- Sits inside the foot of a hutch tower's back. It stiffens that thin back and gives hold to the screws that join the hutch to its desk.
- Datum: tower's middle, the front face of the back, the desk surface.
- The back is 9 mm MDF. The uprights stand 280 mm apart.
- Two joining plates, 3 mm thick, lie behind the back. Their 3.5 x 25 mm screws come through at heights 10 and 25 mm, 70 mm to each side.
- Two 3.5 x 20 mm countersunk screws through the back, 110 mm to each side at height 20 mm, hold this part; it may be glued too.
- A 100 N push at the hutch top pulls each lower plate screw with about 300 N.
- A drawer box comes within 20 mm in front, and slide ends within 17 mm from height 51 mm up.
- 6,000 a year.

The 300 N pull decides this part. A 25 mm screw passes 3 mm of plate and 9 mm of back, so 13 mm of thread is left to hold. In beech side grain that works at 300 / (3.5 x 13) = 6.6 N/mm², which is modest. The thin MDF back alone would give it much less.

The rail is a plain strip sawn from planed beech, 279 mm long, with 0.5 mm free at each upright. At 16 mm thick it covers the screw tips by 3 mm and stays 4 mm clear of the drawer box. At 40 mm high it leaves 15 mm of wood above the upper plate screws.

All six holes are 2.5 mm pilots drilled straight through, four for the plates and two for the rail's own screws. Nothing else needs cutting.

The part in CadQuery (millimetres):

```python
"""Tower rail. y = 0 is the rear face of the back, 9 mm behind the datum; the drawer lies toward -y."""

import cadquery as cq

BACK_T = 9
PLAY = 0.5
PILOT = (2.5, 15.5)
BAY = 280
REAR_T = 25
TOWER_RAIL_H, TOWER_RAIL_SCREW = 40, 110
PLATE_X = 70  # to each side of a tower's middle
PLATE_SCREWS = (10, 25)  # heights above the desk surface

screws = [(x, TOWER_RAIL_H / 2) for x in (-TOWER_RAIL_SCREW, TOWER_RAIL_SCREW)]
screws += [(x, z) for x in (-PLATE_X, PLATE_X) for z in PLATE_SCREWS]

rail = (
    cq.Workplane("XY", origin=(0, -REAR_T, 0))
    .box(BAY - 2 * PLAY, REAR_T - BACK_T, TOWER_RAIL_H, centered=(True, False, False))
    .copyWorkplane(cq.Workplane("XZ", origin=(0, -REAR_T, 0)))
    .pushPoints(screws)
    .hole(PILOT[0])
)

result = rail
```
